A powder feeder's tray is shaken by an electromagnet that pulls once in every mains cycle. This part carries the magnet's flux.

- **Coil:** 1,800 turns on one leg, fed with up to 230 V, 50 Hz, half-wave. With its insulation it takes 15 mm on every side of that leg and 35.2 mm along it.
- **Armature:** flat, 42 × 72 mm, 2.5 mm in front of the poles at rest. It moves 1.25 mm each way.
- **Pull:** 75 N on average, about 195 N at the peak.
- **Back:** joined to a steel plate of 60 × 52 mm, which takes the screws.
- **Pocket:** 73 × 77 mm at its floor, the longer side along the armature's 72 mm. It is filled with resin, which must cover the coil by nearly 2 mm and stay 3 mm below the poles.
- **Heat:** the coil is expected at 80 °C in a room of 40 °C.

We build 60 magnets a year.

An E shape puts the coil on the middle leg and returns the flux on both sides, so the armature is pulled evenly. The core measures 72 × 50 mm and is stacked 42 mm deep from 0.5 mm electrical steel, because solid iron would heat up with eddy currents.

- **Middle leg:** 20 × 42 = 840 mm². At full voltage the flux density reaches about 2 × 325 V / (314/s × 1,800 × 840 mm²) = 1.37 T. A 15 mm leg would need 1.8 T, close to saturation.
- **Outer legs and yoke:** 10 mm, as each carries half the flux.
- **Windows:** 16 mm wide, which leaves 1 mm for resin beside the coil. They are 40 mm deep, so the poles stand 4.8 mm beyond the coil.
- **No holes:** bolts would take section from the flux path. Welds across the back hold the stack.

The laminations are laser-cut, since 60 cores don't pay for a die. All three poles are ground in one pass to keep the gap even. The pull is still to be tested.

CAD program (OpenSCAD, mm):

```openscad
// Magnet core.

$fn = 96;

CORE_H = 72;
CORE_D = 50;
CORE_STACK = 42;
CORE_TONGUE = 20;  // the middle leg, which carries the coil
CORE_LEG = 10;     // the outer legs and the yoke
CORE_WINDOW = (CORE_H - CORE_TONGUE) / 2 - CORE_LEG;
legs = CORE_D;

module core_profile() {
    difference() {
        translate([-CORE_H / 2, 0])
            square([CORE_H, legs]);
        for (side = [-1, 1])
            translate([side * (CORE_TONGUE + CORE_WINDOW) / 2 - CORE_WINDOW / 2, CORE_LEG])
                square([CORE_WINDOW, legs]);
    }
}

rotate([90, 0, 90])
    linear_extrude(height = CORE_STACK, center = true)
        core_profile();
```
